Design the iron core of a radial magnetic bearing for a 12 kg pump rotor, 800 a year at two to a pump. It surrounds a laminated target of Ø48, 32 mm long, which can wander 0.22 mm off centre before other bearings catch it. Four magnets, each a pair of poles, must each pull at least 110 N. Every pole has its own coil of 115 turns at 2 A, with a build of 4.8 mm around the pole. The core is held by shrinkage in an aluminium column of Ø110 JS7 bore that can reach 80 °C. An M5 set screw enters from the side, its tip 53 mm from the axis. Four lead bundles up to 4.5 mm thick must pass lengthwise, 47.5 mm from the axis, at 6° and 18° either side of the point opposite the screw.

The field changes constantly as the rotor is corrected, so the core is a stack of stamped and bonded 0.35 mm sheets, 28 mm long, which keeps eddy currents low.

A bore of Ø48.8 gives a 0.4 mm gap, nearly twice the rotor's wander. At 2 A, 115 turns a pole make 0.72 T there. Two poles of 12 x 28 mm then pull about 129 N along their middle line. Wider poles would crowd the coils, which now pass each other with 0.7 mm to spare. The poles are straight, with 7 mm between their tips for the wire.

The ring behind them is 14 mm deep. The four Ø5 lead holes leave 9 mm of it, enough for a pole's flux at about 1 T. The outside is Ø110.1 +0.022, at least 0.08 tight, and it stays tight to about 84 °C. A keyway 5.4 wide takes the screw's tip.

The model, in CadQuery:

```python
"""Radial core. Eight poles, in pairs that make four magnets"""

from math import cos, radians, sin
import cadquery as cq

CORE_R = 55
POLE_R = 24.4
RADIAL_H = 28
POLES = 8
POLE_W = 12
POLE_ROOT = 41
LEAD_R = 47.5
LEAD_HOLES = (-18, -6, 6, 18)
LEAD_HOLE_D = 5
CORE_FIT = 0.05
KEY_DEPTH = 2
KEY_WIDTH = 5.4


def polar(r, angle):
    return (r * cos(radians(angle)), r * sin(radians(angle)))


def drill(body, places, d, depth):
    """Holes that run down from the top face at each (x, y) place."""
    return body.faces(">Z").workplane(origin=(0, 0, 0)).pushPoints(places).hole(d, depth)


def core_disc():
    """A set screw in the keyway holds the core against turning"""
    keyway = (
        cq.Workplane("XY")
        .center(-CORE_R, 0)
        .rect(2 * KEY_DEPTH, KEY_WIDTH)
        .extrude(RADIAL_H)
    )
    return cq.Workplane("XY").circle(CORE_R + CORE_FIT).extrude(RADIAL_H).cut(keyway)


poles = (
    cq.Workplane("XY")
    .polarArray(32, 180 / POLES, 360, POLES)
    .rect(22, POLE_W)
    .extrude(RADIAL_H)
)

piece = (
    core_disc()
    .cut(cq.Workplane("XY").circle(POLE_ROOT).extrude(RADIAL_H))
    .union(poles)
    .cut(cq.Workplane("XY").circle(POLE_R).extrude(RADIAL_H))
)
piece = drill(piece, [polar(LEAD_R, a) for a in LEAD_HOLES], LEAD_HOLE_D, RADIAL_H)

result = piece
```
